At each end of a wound stator an insulator keeps the coils off the steel. One design must serve both ends: 40,000 a year, class F heat, flame-retardant. z 0 is the stack's end face; angles are from a tooth's middle; mm.

- Stack: twelve teeth 4 wide, bore 30, slot floors at radius 24.64. Rim notches 1.15 wide, centred at radius 26.35, at 60°, 120°, 240° and 300°. Dimples 1.22 across stand up 0.25 at radius 24.2.
- Slot liners, 0.2 thick with 0.02 play, stand out 1.6.
- Coils of 0.55 wire from radius 17 outward, laid with a 15 N pull.
- Two 0.7 terminal pins on each tooth at radius 16.15, ±7.5°, pressed in.
- A ring board, 1.6 thick, rests at z 6.4. Its edge notches, 1.4 wide at radius 25.8, must allow one position only.

Stay inside radius 27 and below z 10.

PBT-GF30 V0 holds its shape under hot wire and moulds all twelve teeth at once. The mould parts on the stack's face and needs no slides.

Each tooth gets a saddle 4.44 wide, the tooth plus both liners, so the wire runs on without a step. It is 2.5 high with 0.7 corners. A guard 5 high keeps turns out of the bore and holds the two pins, in holes 0.695 across and 2.4 deep.

The outer wall starts at radius 24.4, inside the slot floor, so it laps the liners; rebates 1.7 deep take their ends. It is 6.4 high and carries the board. Notches in its top park the wire between teeth.

Four pegs of 1.0 stop the ring from turning. A 15 N pull at radius 24 gives 14 N there; if two pegs take it, on roots of 0.63 mm² each, that is 11 MPa. Three more pegs, at 0°, 150° and 270°, let the board on one way only.

CAD program (build123d, mm):

```python
"""End insulator."""

from math import asin, cos, degrees, hypot, radians, sin, tan
from build123d import *

CORE_DRAFT = 3
MOULD_DRAFT = 1
LEAD_IN = 0.4
STATOR_BORE = 55
STATOR_D, GAP_D = STATOR_BORE + 0.08, 30  # shrink fit
DIMPLE_D = 1.2
DIMPLE_H = 0.25
SLOTS, TOOTH_W, YOKE, MOUTH_W, SHOE_AT, SHOE_ANGLE, SLOT_R = 12, 4, 2.9, 2, 16.4, 55, 0.5
SLOT_HALF, SLOT_FLOOR_R = 180 / SLOTS, STATOR_D / 2 - YOKE
STATOR_DIMPLE_R = 24.2
PEG_ANGLES, PEG_R, PEG_D, PEG_L, PEG_PLAY = (60, 120, 240, 300), 26.35, 1.15, 2, 0.15  # the insulators' pegs stand in notches of the rim, behind teeth, where the flux parts
LINER_T = 0.2
LINER_PLAY = 0.02
LINER_REBATE = 1.7
SADDLE_W, SADDLE_H, SADDLE_R = TOOTH_W + 2 * (LINER_T + LINER_PLAY), 2.5, 0.7
GUARD_U, GUARD_W, GUARD_H = (15, 17), 6.5, 5
WALL_R, WALL_H, WALL_NOTCH = (24.4, 26.6), 6.4, (3, 2.5)
PIN_R = 16.15
PIN_D = 0.7
PIN_DEEP = 2.4
PIN_GRIP = 0.005
BOARD_PEG_R = 25.8
BOARD_PEG_ANGLES = (0, 150, 270)
BOARD_PEG_D = 1.3
BOARD_PEG_L = 3.2


def polar(r, angle):
    return r * cos(radians(angle)), r * sin(radians(angle))


def slope(angle):
    return tan(radians(angle))


def level(z):
    return Plane.XY.offset(z)


def outline(points, plane=Plane.XY):
    with BuildSketch(plane) as sketch:
        with BuildLine():
            Polyline(*points, close=True)
        make_face()
    return sketch.sketch


def half_section(points):
    """Half of a round piece, as (radius, z), for a revolve."""
    return outline(points, Plane.XZ)


def edges_at(builder, z):
    return [edge for edge in builder.edges() if all(abs((edge @ t).Z - z) < 0.001 for t in (0, 0.5))]


TOOTH_PINS = [polar(PIN_R, side * SLOT_HALF / 2) for side in (-1, 1)]


def slot_side(inset=0.0):
    """One side of a slot that lies along x, moved inward by inset: its corners at the shoe and at the tooth's root."""
    c, s = polar(1, SLOT_HALF)
    shoe, flank, floor = SHOE_AT + inset, TOOTH_W / 2 + inset, SLOT_FLOOR_R - inset
    return (shoe, (shoe * s - flank) / c), polar(floor, SLOT_HALF - degrees(asin(flank / floor)))


def slot_wall(side):
    """Both sides of a slot and its floor, which is an arc about the axis, so that the yoke has one depth all round."""
    other = [(u, -w) for u, w in side[::-1]]
    with BuildLine() as wall:
        Polyline(*side)
        ThreePointArc(side[-1], (hypot(*side[-1]), 0), other[0])
        Polyline(*other)
        fillet([v for v in wall.vertices() if v.X > SHOE_AT - 0.01], SLOT_R)
    return wall.line


def slot_shape():
    shoe, root = slot_side()
    mouth = (GAP_D / 2 - 1, MOUTH_W / 2)
    with BuildSketch() as slot:
        with BuildLine():
            add(slot_wall([mouth, (shoe[0] - (shoe[1] - MOUTH_W / 2) / slope(SHOE_ANGLE), MOUTH_W / 2), shoe, root]))
            Line(mouth, (mouth[0], -mouth[1]))
        make_face()
    return slot.sketch


def slot_pattern():
    with BuildSketch() as slots:
        with PolarLocations(0, SLOTS, SLOT_HALF):
            add(slot_shape())
    return slots.sketch


inner, outer = WALL_R
lean = WALL_H * slope(MOULD_DRAFT)
with BuildPart() as tooth:
    with BuildSketch(Plane.YZ.offset(GUARD_U[0] + 0.5)) as saddle:
        Rectangle(SADDLE_W, SADDLE_H, align=(Align.CENTER, Align.MIN))
        fillet(saddle.vertices().group_by(Axis.Y)[-1], SADDLE_R)
    extrude(amount=inner - GUARD_U[0])
    with BuildSketch():
        with Locations((sum(GUARD_U) / 2, 0)):
            RectangleRounded(GUARD_U[1] - GUARD_U[0], GUARD_W, 0.4)  # keeps the turns out of the bore
    extrude(amount=GUARD_H, taper=MOULD_DRAFT / 2)
    with Locations([(*p, GUARD_H) for p in TOOTH_PINS]):
        Hole((PIN_D - PIN_GRIP) / 2, PIN_DEEP)
with BuildPart() as insulator:
    revolve(half_section([(inner, 0), (outer, 0), (outer - lean, WALL_H), (inner + lean, WALL_H)]), Axis.Z)
    with PolarLocations(0, SLOTS):
        add(tooth.part)
    with BuildSketch(level(WALL_H)):
        with PolarLocations(inner, SLOTS, SLOT_HALF):
            Rectangle(8, WALL_NOTCH[0])  # the needle parks the wire in these
    extrude(amount=-WALL_NOTCH[1], taper=CORE_DRAFT, mode=Mode.SUBTRACT)
    extrude(slot_pattern(), amount=LINER_REBATE, mode=Mode.SUBTRACT)
    with BuildSketch():
        with PolarLocations(STATOR_DIMPLE_R, SLOTS):
            Circle(DIMPLE_D / 2 + PEG_PLAY)  # room for the last sheet's dimples
    extrude(amount=2 * DIMPLE_H, mode=Mode.SUBTRACT)
    with BuildSketch():
        with Locations([Rot(0, 0, a) * Pos(PEG_R, 0) for a in PEG_ANGLES]):
            Circle((PEG_D - PEG_PLAY) / 2)
    extrude(amount=-PEG_L)
    with BuildSketch(level(WALL_H)):
        with Locations([polar(BOARD_PEG_R, a) for a in BOARD_PEG_ANGLES]):
            Circle(BOARD_PEG_D / 2)  # they enter the coil board before the pins do
    extrude(amount=BOARD_PEG_L)
    chamfer(edges_at(insulator, -PEG_L) + edges_at(insulator, WALL_H + BOARD_PEG_L), LEAD_IN / 2)

result = insulator.part
```
